This part joins a toy robot's arm to its torso: it turns endlessly in a 10.4 mm bore through a 2.4 mm wall, held by a 10 x 1.5 mm O-ring squeezed to 1.2 mm behind that wall, and carries the upper arm on a 7.2 mm pivot that crosses the swing axis 15 mm outside the wall's outer face. The arm closes round it with a 6.4 mm slot and a 7 x 1.5 mm O-ring on one side of the pivot, and its stop faces, 4.6 mm from the pivot, must land on this part at both ends of a 45 degree spread; two cover shells reach it from front and back with 2.94 mm pegs, 3.7 mm outside the wall and 7.5 mm above and below the axis. A child may tug the hand with 20 N, 92 mm from the pivot, and 200,000 parts are needed a year.

The part is a flanged peg and a flat blade in one, so I mould it in ABS, parted through the swing axis. The journal is 10 mm, with 0.2 mm of play a side. The flange starts 3.6 mm behind the wall's outer face, which is the wall plus the squeezed ring; it is 13.6 mm across, and its inner end is coned by 0.6 mm so that the ring stretches over. A 14.4 mm collar bears on the outside.

The blade is 6 mm thick, 0.2 mm clear of the slot on each side, and 9.2 mm wide, so that its edges meet the arm's stops. It ends in a 13.6 mm eye, bored 7.6 mm, whose face also carries the arm's ring. Wider shoulders at its root hold the 3 mm peg holes.

Pockets from both sides leave a 2.2 mm web, which lessens sink marks. Beside the blade's middle pocket the ABS is still 3.7 mm thick and may sink a little, out of sight under the cover shells. At the tug the moment is 20 x 103 = 2,060 N mm, about 26 MPa in the cored journal. ABS yields near 40.

The part in FreeCAD (millimetres):

```python
"""Shoulder joint."""

import math
import FreeCAD as App
import Part
from FreeCAD import Vector

WALL = 1.5
DRAFT = 1.0
PLAY = 0.2                      # running clearance a side between mouldings
TUBE_D = 7.2
JOURNAL_BORE = TUBE_D + 2 * PLAY
RING_GAP = 1.2
SWING_RING_BORE = 10
FLANGE_CONE = 0.6
SPREAD_AT = 15                  # from the seat to the spread pivot
SEAT_WALL = 2.4
CAP_PEGS = [(3.7, 7.5), (3.7, -7.5)]
CAP_PEG_D = 3
SWING_FLANGE, SWING_COLLAR = 13.6, 14.4
TONGUE_HALF = 3                 # the shoulder joint's blade


def outline(points, z=0):
    """A closed outline at height z through corners (x, y) or (x, y, radius)."""
    marks = []
    for k, p in enumerate(points):
        before, here, after = (Vector(q[0], q[1], z) for q in (points[k - 1], p, points[(k + 1) % len(points)]))
        r = p[2] if len(p) > 2 else 0
        if not r:
            marks.append((here,))
            continue
        a, b = (before - here).normalize(), (after - here).normalize()
        half = a.getAngle(b) / 2
        reach = r / math.tan(half)
        marks.append((here + a * reach, here + (a + b).normalize() * (r / math.sin(half) - r), here + b * reach))
    edges = []
    for mark, following in zip(marks, marks[1:] + marks[:1]):
        if len(mark) > 1:
            edges.append(Part.Arc(*mark).toShape())
        edges.append(Part.LineSegment(mark[-1], following[0]).toShape())
    return Part.Wire(edges)


def rect(x0, x1, y0, y1, r=0):
    return [(x0, y0, r), (x1, y0, r), (x1, y1, r), (x0, y1, r)]


def mesa(sides, z0, z1, draft=DRAFT):
    """A rounded rectangle raised from z0 to z1, narrowing by its draft; with a negative draft it widens."""
    x0, x1, y0, y1, r = sides
    by = abs(z1 - z0) * math.tan(math.radians(draft))
    end = rect(x0 + by, x1 - by, y0 + by, y1 - by, r - by)
    return Part.makeLoft([outline(rect(*sides), z0), outline(end, z1)], True, True)


def mouth(at, d, z, way, size):
    """The lead-in of a hole that begins at z and runs the given way."""
    return Part.makeCone(d / 2 + size + 0.1, d / 2 - 0.1, size + 0.2, Vector(*at, z - way * 0.1), Vector(0, 0, way))


BLADE_EDGE, BLADE_EYE = 4.6, 6.8
BLADE = [(0.6, -10.2, 0.5), (6.6, -10.2, 1.5), (6.4, -6.8, 2), (4.7, -BLADE_EDGE, 0.3), (SPREAD_AT, -BLADE_EDGE), (SPREAD_AT, BLADE_EDGE), (4.7, BLADE_EDGE, 0.3), (6.4, 6.8, 2), (6.6, 10.2, 1.5), (0.6, 10.2, 0.5)]


def make_shoulder_joint():
    """A flanged peg that turns all round, and a blade whose eye carries the upper arm"""
    flange, r, rim = -SEAT_WALL - RING_GAP, SWING_RING_BORE / 2, SWING_FLANGE / 2
    pockets = [(1.6, SPREAD_AT - BLADE_EYE + 1.4, -0.9, 0.9, 0.5)]
    pockets += [(flange + 0.1, -0.3, s * 2.1 - 0.7, s * 2.1 + 0.7, 0.4) for s in (-1, 1)]
    pockets += [(1.9, 3.5, s * 3.7 - 0.8, s * 3.7 + 0.8, 0.4) for s in (-1, 1)]

    profile = [(flange - WALL, 0), (flange - WALL + 0.07, rim - FLANGE_CONE), (flange - WALL + FLANGE_CONE, rim), (flange - 0.03, rim), (flange, r), (0, r), (0.04, SWING_COLLAR / 2), (1.4, SWING_COLLAR / 2), (1.5, 0)]
    peg = Part.Face(outline(profile)).revolve(Vector(0, 0, 0), Vector(1, 0, 0), 360)

    blade = Part.Face(outline(BLADE, -TONGUE_HALF)).extrude(Vector(0, 0, 2 * TONGUE_HALF))
    eye = Part.makeCylinder(BLADE_EYE, 2 * TONGUE_HALF, Vector(SPREAD_AT, 0, -TONGUE_HALF))
    body = peg.fuse(blade.fuse(eye).removeSplitter()).removeSplitter()

    depth = 2 * TONGUE_HALF + 2
    cuts = [Part.makeCylinder(JOURNAL_BORE / 2, depth, Vector(SPREAD_AT, 0, -depth / 2))]
    cuts += [Part.makeCylinder(CAP_PEG_D / 2, depth, Vector(x, y, -depth / 2)) for x, y in CAP_PEGS]
    cuts += [mesa(sides, s * 1.1, s * 5.5, -DRAFT) for sides in pockets for s in (-1, 1)]
    cuts += [mouth((SPREAD_AT, 0), JOURNAL_BORE, s * TONGUE_HALF, -s, 0.25) for s in (-1, 1)]
    for tool in cuts:
        body = body.cut(tool)
    return body.removeSplitter()


result = make_shoulder_joint()
Part.show(result)
```
